Each rotor pod of a drone is a thin plastic shell in two bonded halves. One part inside it has to carry the motor and pass its thrust to the shell. Datum: rotor axis at the motor's seat, z up, x away from the aircraft.
- Motor above: 56 mm base, four M4 screws from below on a 40 mm circle, at 45° to x.
- Speed controller below: two M3 screws at (0, ±22).
- Two M3 spacers for the pod's floor at (0, ±38), also below.
- The pod's inside radius is 52.5 mm. Bonding pockets lie at 45° to x on all four sides; their height will follow this part.
- Two 3 mm pins at radius 47.5, at +45° and −45°, must centre the part and tie the halves together.
- Three motor leads pass upward at x = 37, y = −3 to 3.
- Thrust 50 N upward; torque 2 N m at peak.
- Damp air; 720 a year.

The pockets and motor screws share the same 45° lines, so an X is the direct path from motor to shell. It also leaves the outer side open for the motor leads.

The web is laser-cut from 3 mm 6061. Its arms are 13 mm wide and reach radius 52, just inside the pod. Each tip takes 50 / 4 = 12.5 N, about 20 mm beyond the hub: 250 N mm on a 13 × 3 mm section is 13 MPa. Strength is ample; 3 mm also gives the M3 threads six turns, so controller and spacers need no nuts.

A hub of 27 mm radius holds the motor screws, with a 28 mm eye in the middle. A narrower 10 mm bar along y carries the spacers' threads. The pin holes are reamed to 2.98 mm, so the pins stay in the web while it is bonded. At full torque two pins alone, 67 mm apart, would take 30 N each.

CAD program (build123d, mm):

```python
"""Motor web."""

import math
from build123d import *

def sin(degrees):
    return math.sin(math.radians(degrees))


def cos(degrees):
    return math.cos(math.radians(degrees))


def circle_of(radius, count, first=0):
    """Evenly spaced points on a circle."""
    return [(radius * cos(first + 360 * k / count), radius * sin(first + 360 * k / count)) for k in range(count)]


def pair_of(x, y):
    return [(x, y), (-x, -y)]


def turned(points, bearing):
    return [(x * cos(bearing) - y * sin(bearing), x * sin(bearing) + y * cos(bearing)) for x, y in points]


DOWN = (Align.CENTER, Align.CENTER, Align.MAX)
PLATE = 3
CLEAR_M4 = 4.5
PIN_PRESS = 2.98
WEB_HUB_R, WEB_TIP_R, WEB_ARM_W, WEB_EYE = 27, 52, 13, 28
WEB_PINS = [p for bearing in (45, -45) for p in turned([(47.5, 0)], bearing)]  # they centre the web in the pod and tie its halves together
POSTS = pair_of(0, 38)
ESC_FEET = pair_of(0, 22)
MOTOR_BOLTS = circle_of(20, 4, 45)


def bore(diameter, places, depth, plane=Plane.XY):
    """Flat-bottomed holes down from a plane, in the part that is being built."""
    for x, y in places:
        with Locations(plane * Pos(x, y)):
            Cylinder(diameter / 2, depth, align=DOWN, mode=Mode.SUBTRACT)


with BuildPart() as web:
    with BuildSketch() as plan:
        Circle(WEB_HUB_R)
        for bearing in 45, 135:
            SlotOverall(2 * WEB_TIP_R, WEB_ARM_W, rotation=bearing)
        SlotCenterToCenter(2 * POSTS[0][1], WEB_ARM_W - 3, rotation=90)
        fillet([v for v in plan.vertices() if abs(math.hypot(v.X, v.Y) - WEB_HUB_R) < 0.01 and abs(v.Y) > 1], 2)
    extrude(amount=-PLATE)
    for diameter, places in (WEB_EYE, [(0, 0)]), (CLEAR_M4, MOTOR_BOLTS), (3, POSTS + ESC_FEET), (PIN_PRESS, WEB_PINS):
        bore(diameter, places, PLATE)

result = web.part
```
